- Closes the slot through which a spindle's nose enters a wet chamber, and moves with the nose.
- Datum: spindle axis at its top position, x and z; wall's wet face y = 0.
- Slot: x ±42, z −56 to 62. What passes it must drip on the wet side.
- Nose: 76 round, with flats 30 from the axis at both sides and 25 below. It moves 28.2 down, and 165 in and out.
- With it go two 6 mm pipes at x 8 and 20, z 48, and a 3 mm cable at x 14, z 57.
- Guides: side walls x ±48, lips 3.3 off the wall, z −49 to 71.
- A wiper pack mounts in front by four M3 screws at x ±37, z −14 and 50.
- Room: z −105 to 125. Abrasive slurry. 200 a year.

The nose slides through this part and the part slides on the wall, all in water, so it has to run without grease. Acetal does that and hardly swells. A flat 3 mm plate, laser cut, is enough, with 0.3 mm of play under the guides' lips.

It is 95.6 mm wide, which laps the slot by 5.8 mm a side. Its height, z −64 to 96, comes from the travel: 8 mm of lap below the slot at the top position, and 5.8 mm above it at the bottom.

The hole copies the nose with 0.15 mm all round, so the nose carries the plate both ways; the wiper does the sealing. Pipes get 7 mm holes and the cable 5 mm, to keep them from carrying load. The four 3.4 mm screw holes keep their nuts inside the slot throughout the travel.

The model, in OpenSCAD:

```openscad
// Shutter. Rides up and down on the spindle's nose. It laps the slot in the back wall on the wet side, so that it drips there.
// Here y runs from the wet side toward the wall, and starts at the plate's front: its back, at y = 3, lies on the wall's wet face.

$fn = 192;

shutter_half = 48;
shutter_z = [-64, 96];
shutter_t = 3;
shutter_play = 0.15;
nose_d = 76;
// the nose's flats: one at each side, and one below
nose_half = 30;
nose_under = 25;
pipe_xs = [8, 20];
pipe_z = 48;
pipe_d = 6;
lead_way = [14, 57];
lead_d = 3;
clearance = 3.4;  // for an M3 screw
nose_wiper_xs = [-37, 37];
nose_wiper_zs = [-14, 50];

function both(reach) = [-reach, reach];

// A rectangle over two ranges.
module pad(u, v, radius = 0) {
    offset(r = radius)
        offset(delta = -radius)
            translate([u[0], v[0]])
                square([u[1] - u[0], v[1] - v[0]]);
}

// The section of the spindle's nose, that much larger all round.
module nose_outline(play) {
    intersection() {
        circle(d = nose_d + 2 * play);
        pad(both(nose_half + play), [-nose_under - play, nose_d]);
    }
}

// The shutter's face, drawn in x and z.
module shutter_outline() {
    difference() {
        pad(both(shutter_half - 0.2), shutter_z, 3);
        nose_outline(shutter_play);
        for (x = pipe_xs)
            translate([x, pipe_z]) circle(d = pipe_d + 1);
        translate(lead_way) circle(d = lead_d + 2);
        for (x = nose_wiper_xs, z = nose_wiper_zs)
            translate([x, z]) circle(d = clearance);
    }
}

translate([0, shutter_t, 0])
    rotate([90, 0, 0])
        linear_extrude(height = shutter_t)
            shutter_outline();
```
